Behind the rotor of a hip motor sits a round circuit board. This part holds the board to the motor's mounting plate. Its own load is only the board's weight and knocks.

Sizes are from the motor's axis; z = 0 is the plate's outer face and the wearer is towards -z.
- Plate: wearer-side face at z = -3, bore 110 mm. The motor housing's spigot, 109.8 mm across, comes through it to z = -5.
- Six M4 screws on 61 mm radius, every 60 degrees from 30. Those at 30, 150 and 270 degrees are already tight, with 7 mm heads on the plate. The other three hold this part, too.
- Board: 108 mm across, 1.6 mm thick, with a flat at x = 45. Its wearer-side face is at z = -16. Four M3 screws on 49.5 mm radius, at 45, 135, 225 and 315 degrees. One cable socket snaps into the board with two 3 mm pegs, at x = 39.4 and y = 14.35 and 22.05, which stand out on the wearer's side.
- Plugs enter along x from outside, between y = -26 and 30.
- The rotor's disc, 99 mm across, turns down to z = -5.
- A hood closes over everything at z = -21.5.
- Indoor air and sweat; 700 a year.

Board, plate bore and rotor are all round and share one axis, so this is a turned ring. It is made from 6061 tube, which wastes little metal on a part that is open in the middle, and the mill adds the rest.

A 2.5 mm flange lies on the plate. Six flats, 118 mm across, trim it to ears at the screws. Three ears have 4.5 mm holes for their own screws, and three have 8 mm holes that drop over the heads already there. So the motor stays bolted on while this part is off.

The wall is 1.5 mm thick and 113 mm outside, which clears the screw heads by 1 mm and leaves 1 mm round the board. Its 110 mm bore slips over the housing's spigot with 0.1 mm all round, and so centres the board. A ledge at z = -16 carries the board, and its 5 mm of depth takes the M3 threads. It ends at z = -21, 0.5 mm short of the hood.

A 56 mm wide bay is cut right through on the plugs' side, and opens one of the 8 mm holes. The ledge is cut back there over 32 mm, so that it ends blunt and not in a feather edge.

A plain ledge would be in the way of the socket's peg at y = 22.05: the peg reaches 46.7 mm from the axis and the ledge begins at 45.5 mm, so the board couldn't lie flat. A 5 mm round cut right through the ledge at x = 39.4, y = 22.05 clears the 3 mm peg by 1 mm all round, and leaves 3.1 mm of metal to the bay. It opens into the ledge's bore, so it is milled and not drilled.

CAD program (CadQuery, mm):

```python
"""Drive cover."""

import math
import cadquery as cq

CLEAR = {2: 2.4, 3: 3.4, 4: 4.5, 5: 5.5, 6: 6.6}  # clearance holes, ISO 273
PILOT_R = 55
FLANGE_R = 67
BOLT_R = 61
BOLTS = 6
PLATE_T = 3
COVER_Z, COVER_SEAT_Z, COVER_R, COVER_FLAT, LEDGE_Z, LEDGE_R = -21, -5.5, 56.5, 59, -16, 45.5
COVER = [(LEDGE_R, COVER_Z), (COVER_R, COVER_Z, 1), (COVER_R, COVER_SEAT_Z), (FLANGE_R, COVER_SEAT_Z, 0.4), (FLANGE_R, -PLATE_T, 0.4), (PILOT_R, -PLATE_T, 0.5),
         (PILOT_R, LEDGE_Z), (LEDGE_R, LEDGE_Z, 0.4)]
DRIVER_FLAT = 45
DRIVER_SCREW_R = 49.5
PEG_AT, PEG_HOLE = (39.4, 22.05), 5  # one peg of the board's cable socket stands over the ledge
HEAD_HOLE = 8
BAY_Y0 = -26
BAY_Y1 = 30
BAY_CORNER = 4
THROAT_W = 32  # where the bay opens into the ledge's bore, the ledge ends blunt
HOOD_X1 = 81


def polar(radius, angle):
    return radius * math.cos(math.radians(angle)), radius * math.sin(math.radians(angle))


def circle_of(radius, count, first=0):
    return [polar(radius, first + k * 360 / count) for k in range(count)]


def chamfered(rows):
    """The corners of a turned piece's half section, with its chamfers cut."""
    points = []
    for k, row in enumerate(rows):
        here = cq.Vector(*row[:2])
        ways = [(cq.Vector(*rows[(k + step) % len(rows)][:2]) - here).normalized() for step in (-1, 1)]
        points += [here + way * row[2] for way in ways] if len(row) > 2 else [here]
    return [(p.x, p.y) for p in points]


FLANGE_BOLTS = circle_of(BOLT_R, BOLTS, 30)
DRIVE_BOLTS, COVER_BOLTS = FLANGE_BOLTS[::2], FLANGE_BOLTS[1::2]  # three hold the drive while the cover is off
DRIVER_SCREWS = circle_of(DRIVER_SCREW_R, 4, 45)

cover = cq.Workplane("XZ").polyline(chamfered(COVER)).close().revolve(360, (0, 0, 0), (0, 1, 0))

# six flats leave the ears
flats = (
    cq.Workplane("XY", origin=(0, 0, COVER_Z))
    .polyline(circle_of(COVER_FLAT / math.cos(math.pi / BOLTS), BOLTS, 30))
    .close()
    .extrude(-PLATE_T - COVER_Z)
)
cover = cover.intersect(flats)

seat = cq.Workplane("XY", origin=(0, 0, COVER_SEAT_Z))
cover = cover.cut(seat.pushPoints(COVER_BOLTS).circle(CLEAR[4] / 2).extrude(-PLATE_T - COVER_SEAT_Z))
cover = cover.cut(seat.pushPoints(DRIVE_BOLTS).circle(HEAD_HOLE / 2).extrude(-PLATE_T - COVER_SEAT_Z))

ledge = cq.Workplane("XY", origin=(0, 0, LEDGE_Z))
# tapped through the ledge
cover = cover.cut(ledge.pushPoints(DRIVER_SCREWS).circle(1.5).extrude(COVER_Z - LEDGE_Z))
# room for the peg, open to the ledge's bore
cover = cover.cut(ledge.pushPoints([PEG_AT]).circle(PEG_HOLE / 2).extrude(COVER_Z - LEDGE_Z))

# the bay for the plugs
bay = (
    cq.Workplane("XY", origin=(DRIVER_FLAT, BAY_Y0, COVER_Z))
    .box(HOOD_X1 - DRIVER_FLAT, BAY_Y1 - BAY_Y0, -PLATE_T - COVER_Z, centered=False)
    .edges("|Z")
    .fillet(BAY_CORNER)
)
throat = cq.Workplane("XY", origin=(DRIVER_FLAT, 0, COVER_Z)).box(
    2 * BAY_CORNER, THROAT_W, -PLATE_T - COVER_Z, centered=(True, True, False)
)
cover = cover.cut(bay.union(throat))

result = cover
```
